Left side rail of a server drive carrier; it also houses a light pipe. 300,000 a year, V-0.
- Datum: centre of the frame joint; x rearward, y left, z up; mm.
- Bay guide: outer face y 38.1, z ±7.5, rear end x 119.5.
- Drive: side at y 34.9; M3 holes at z -4.5, x 28.2 and 104.8, or 15 further forward. Countersunk M3 x 4, head 4.8 with 0.4 rim, may enter by 2.0.
- Front member: joint at x 0, screw 2.2 x 8 at y 19.4, z 0. It has a pocket y 32.2 to 37.1, z ±4.75, to x -13.7.
- A release button ends its stroke on the joint plane between y 21.9 and 30.8, with up to 50 N.
- Light pipe: two bars 1.4 x 2.7, outer face y 37.2, undersides z -1.3 and 2.4. The upper rises 0.9 from x 88 to 100. Both drop 1.2 and jog inward to y 33.3 near x 0. Bridges 1.6 wide at x 20, 47 and 112.5.

Drive, front member and light pipe all meet here, and a moulding in PA6-GF30 V-0 can hold all three. The tool opens across the rail, with side cores for the foot's screw hole and seat.

A channel 2.1 mm deep in the inner face takes the pipe and leaves 0.9 mm of wall. Three nibs below and one above hold it: the lower edge is tucked in and the upper bar snaps past. Each nib has a window behind it, so the outer half of the tool can form its underside. Ribs between the bars leave 0.2 mm each side of the rear bridge and fix the pipe lengthwise. An opening at the foot's root lets the pipe jog inward.

The foot backs the button's stop beside that opening. A tongue 8.8 mm high runs forward into the front member's pocket; it sets the rail's height and takes bending off the foot.

Drive screws seat in 5 mm sinks and enter by 1.9 mm.

The part in FreeCAD (millimetres):

```python
"""Pipe rail."""

import math

import FreeCAD as App
import Part
from FreeCAD import Vector

DRAFT = 1
PLAY = 0.2
HALF, RAIL_IN, RAIL_OUT, RAIL_TIP = 7.5, 35.1, 38.1, 119.5
RAIL_R, RAIL_EDGE = 1.8, 0.6
HOLE_X, HOLE_PITCH, HOLE_SHIFT, HOLE_Z = 13.2, 76.6, 15, 3 - HALF
HOLE_D, SINK_D, HOLE_LAND = 3.2, 5, 0.9
FOOT_ROOT, FOOT_T, FOOT_REACH, FOOT_LOW = 2.5, 1.9, 3, -5
SCREW_FAR = 19.4
SCREW_HOLE = 2.5
SEAT_D, SEAT_X = 4.6, 1.9  # spot face for the screw's head
WINDOW_X = 3.9
PAD_DEEP = 0.2
PIPE_NOSE, CHANNEL_Y, PIPE_WINDOW, PIPE_ROOM = -8.7, 37.2, (-0.4, 3.6), 30.2
TONGUE_X, TONGUE_Y, TONGUE_HALF, CHANNEL_X = -13.3, 36.8, 4.4, -3.5  # the tongue that keys the rail in the bezel
PRINT_X, PRINT_D = 97.3, 3.2  # ejector pad between the rear holes
NIB_XS, NIB_L, NIB_T, NIB_H, NIB_WINDOW = (20, 80, 112.5), 3, 0.5, 0.6, 1
BAR_ZS = (-1.3, 2.4)
BAR_H = 2.7
PIPE_PLAY = 0.15
RISE, RISE_XS, DROP, DROP_XS, SWEEP_R = 0.9, (88, 100), 1.2, (0, 11), 60
BRIDGE_XS = (20, 47, 112.5)
BRIDGE_L = 1.6
KEY_L = 5
KEY_T = 0.8
KEY_PLAYS = (0.6, 0.6, PLAY, PLAY)
HOLE_XS = [HOLE_X + shift + pitch for shift in (0, HOLE_SHIFT) for pitch in (0, HOLE_PITCH)]
CHANNEL_ZS = (BAR_ZS[0] - PIPE_PLAY, BAR_ZS[1] + BAR_H + PIPE_PLAY)
NIBS = [(x, CHANNEL_ZS[0], 1) for x in NIB_XS] + [(NIB_XS[1], CHANNEL_ZS[1], -1)]
PAD_Y = SCREW_FAR - FOOT_REACH
X_AXIS, Y_AXIS = Vector(1, 0, 0), Vector(0, 1, 0)


def outline(corners):
    """A closed outline. A corner's third number is its radius."""
    points = [Vector(c[0], c[1], 0) for c in corners]
    ends, arcs = [], []
    for i, (corner, point) in enumerate(zip(corners, points)):
        if len(corner) < 3:
            ends.append((point, point))
            arcs.append(None)
            continue
        r = corner[2]
        back = (points[i - 1] - point).normalize()
        ahead = (points[(i + 1) % len(points)] - point).normalize()
        half = back.getAngle(ahead) / 2
        reach = r / math.tan(half)
        first, last = point + back * reach, point + ahead * reach
        middle = point + (back + ahead).normalize() * (r / math.sin(half) - r)
        ends.append((first, last))
        arcs.append(Part.Arc(first, middle, last).toShape())

    edges = []
    for i, arc in enumerate(arcs):
        edges.append(Part.LineSegment(ends[i - 1][1], ends[i][0]).toShape())
        if arc:
            edges.append(arc)
    return Part.Face(Part.Wire(edges))


def block(xs, ys, zs):
    """A plain block between two places on each axis."""
    spans = (xs, ys, zs)
    return Part.makeBox(*[abs(b - a) for a, b in spans], Vector(*[min(span) for span in spans]))


def bar(x, corners, length):
    """A bar along X with its section's corners given in Y and Z."""
    points = [Vector(x, y, z) for y, z in corners]
    return Part.Face(Part.makePolygon(points + points[:1])).extrude(Vector(length, 0, 0))


def drafted_block(xs, ys, zs, drafts=(DRAFT, DRAFT)):
    """A block that narrows along Y, from the first place given to the second, with a draft for X and one for Z."""
    start, end = ys
    dx, dz = [abs(end - start) * math.tan(math.radians(draft)) for draft in drafts]
    sections = [(start, xs, zs), (end, (xs[0] + dx, xs[1] - dx), (zs[0] + dz, zs[1] - dz))]
    (y1, x1, z1), (y2, x2, z2) = sorted(sections)
    return Part.makeWedge(x1[0], y1, z1[0], z2[0], x2[0], x1[1], y2, z1[1], z2[1], x2[1])


def rounded_block(xs, ys, zs, r):
    """A drafted block with corner radius r that narrows toward +Y."""
    height = ys[1] - ys[0]
    x1, x2 = xs[0] + r, xs[1] - r
    z1, z2 = zs[0] + r, zs[1] - r
    corner = Part.makeCone(
        r, r - height * math.tan(math.radians(DRAFT)), height, Vector(0, 0, 0), Vector(0, 0, 1), 90
    ).rotated(Vector(0, 0, 0), X_AXIS, -90)
    pieces = [drafted_block((x1, x2), ys, zs, (0, DRAFT))]
    for x, z, angle in ((x2, z1, 0), (x1, z1, 90), (x1, z2, 180), (x2, z2, 270)):
        pieces.append(corner.rotated(Vector(0, 0, 0), Y_AXIS, angle).translated(Vector(x, ys[0], z)))
    return drafted_block(xs, ys, (z1, z2), (DRAFT, 0)).multiFuse(pieces).removeSplitter()


def about(middle, width):
    return middle - width / 2, middle + width / 2


def pipe_edge(z, rises, front):
    """An edge of the light pipe from the side, front to rear: it drops toward the lamps' windows, and the upper bar rises to its LED."""
    rear = [(RISE_XS[0], z, SWEEP_R), (RISE_XS[1], z + RISE, SWEEP_R)] if rises else []
    return [(front, z - DROP), (DROP_XS[0], z - DROP, SWEEP_R), (DROP_XS[1], z, SWEEP_R), *rear, (RAIL_TIP, z + RISE * rises)]


def rail(nose, screw_y):
    """The bar with its four sunk holes, and the foot that is screwed to the bezel."""
    edge, tip = RAIL_OUT - RAIL_EDGE, screw_y - FOOT_REACH
    body = rounded_block((nose, RAIL_TIP), (RAIL_IN, RAIL_OUT), (-HALF, HALF), RAIL_R)
    body = body.fuse(drafted_block((nose - 1, WINDOW_X), (RAIL_IN, tip), (-HALF, HALF)))

    # The top edge and the ends are chamfered; the lower edge keeps its whole wall under the sunk holes.
    body = body.cut(bar(nose, [(edge, HALF), (RAIL_OUT, HALF), (RAIL_OUT, HALF - RAIL_EDGE)], RAIL_TIP - nose))
    front = [(nose + RAIL_EDGE, RAIL_OUT), (nose, edge), (nose, RAIL_IN)]
    foot = [(0, RAIL_IN), (0, tip, 0.4), (FOOT_T, tip, 0.5), (FOOT_ROOT, RAIL_IN, 0.8)]
    rear = [(RAIL_TIP, RAIL_IN), (RAIL_TIP, edge), (RAIL_TIP - RAIL_EDGE, RAIL_OUT)]
    side = outline(front + foot + rear).translated(Vector(0, 0, -HALF))
    body = body.common(side.extrude(Vector(0, 0, 2 * HALF)))

    body = body.cut(Part.makeCylinder(SCREW_HOLE / 2, FOOT_ROOT, Vector(0, screw_y, 0), X_AXIS))
    body = body.cut(Part.makeCylinder(SEAT_D / 2, 1, Vector(SEAT_X, screw_y, 0), X_AXIS))

    cone = (SINK_D - HOLE_D) / 2
    land = RAIL_IN + HOLE_LAND
    for x in HOLE_XS:
        body = body.cut(Part.makeCylinder(SINK_D / 2, RAIL_OUT - RAIL_IN, Vector(x, land + cone, HOLE_Z), Y_AXIS))
        body = body.cut(Part.makeCone(HOLE_D / 2, SINK_D / 2, cone, Vector(x, land, HOLE_Z), Y_AXIS))
        body = body.cut(Part.makeCylinder(HOLE_D / 2, HOLE_LAND, Vector(x, RAIL_IN, HOLE_Z), Y_AXIS))
    return body


# It sets the rail's height ahead of the light pipe, and takes the bending of an empty rail off the foot.
tongue = rounded_block((TONGUE_X, CHANNEL_X - 1), (RAIL_IN, TONGUE_Y), (-TONGUE_HALF, TONGUE_HALF), 0.8)
tongue_top = max(tongue.Faces, key=lambda face: face.CenterOfMass.y)
tongue = tongue.makeChamfer(0.4, tongue_top.Edges)
part = rail(PIPE_NOSE, SCREW_FAR).fuse(tongue)

# The foot is as high as the rail at its root, and narrows toward its tip.
part = part.cut(bar(0, [(RAIL_IN, -HALF), (PAD_Y, FOOT_LOW), (PAD_Y, -HALF)], WINDOW_X))

channel = pipe_edge(CHANNEL_ZS[0], False, CHANNEL_X) + pipe_edge(CHANNEL_ZS[1], True, CHANNEL_X)[::-1]
channel_face = outline(channel).rotated(Vector(0, 0, 0), X_AXIS, 90).translated(Vector(0, CHANNEL_Y, 0))
part = part.cut(channel_face.extrude(Vector(0, RAIL_IN - 1 - CHANNEL_Y, 0)))
pipe_window = drafted_block(
    PIPE_WINDOW, (RAIL_OUT, PIPE_ROOM), (CHANNEL_ZS[0] - DROP - 2 * PLAY, CHANNEL_ZS[1] + 2 * PLAY)
)
part = part.cut(pipe_window)

# Ribs lie between the bars; the rear pair holds the light pipe's last bridge lengthwise.
for x, way, play in zip(BRIDGE_XS + BRIDGE_XS[-1:], (-1, 1, -1, 1), KEY_PLAYS):
    start = x + way * (BRIDGE_L / 2 + play)
    gap = (BAR_ZS[0] + BAR_H + PIPE_PLAY, BAR_ZS[1] + RISE * (x > RISE_XS[1]) - PIPE_PLAY)
    part = part.fuse(block((start, start + way * KEY_L), (CHANNEL_Y - KEY_T, CHANNEL_Y), gap))

# The light pipe is tucked under the three lower nibs, and its upper bar snaps under the fourth. Each has a window behind it.
for x, z, way in NIBS:
    nib = [(RAIL_IN, z), (RAIL_IN + NIB_T - 0.15, z + way * NIB_H), (RAIL_IN + NIB_T, z + way * NIB_H), (RAIL_IN + NIB_T, z)]
    part = part.fuse(bar(x - NIB_L / 2, nib, NIB_L))
    part = part.cut(block(about(x, NIB_L), (CHANNEL_Y, RAIL_OUT), (z, z + way * NIB_WINDOW)))

# Ejector pad
part = part.cut(Part.makeCylinder(PRINT_D / 2, PAD_DEEP, Vector(PRINT_X, RAIL_IN, HOLE_Z), Y_AXIS))

result = part.removeSplitter()
Part.show(result)
```
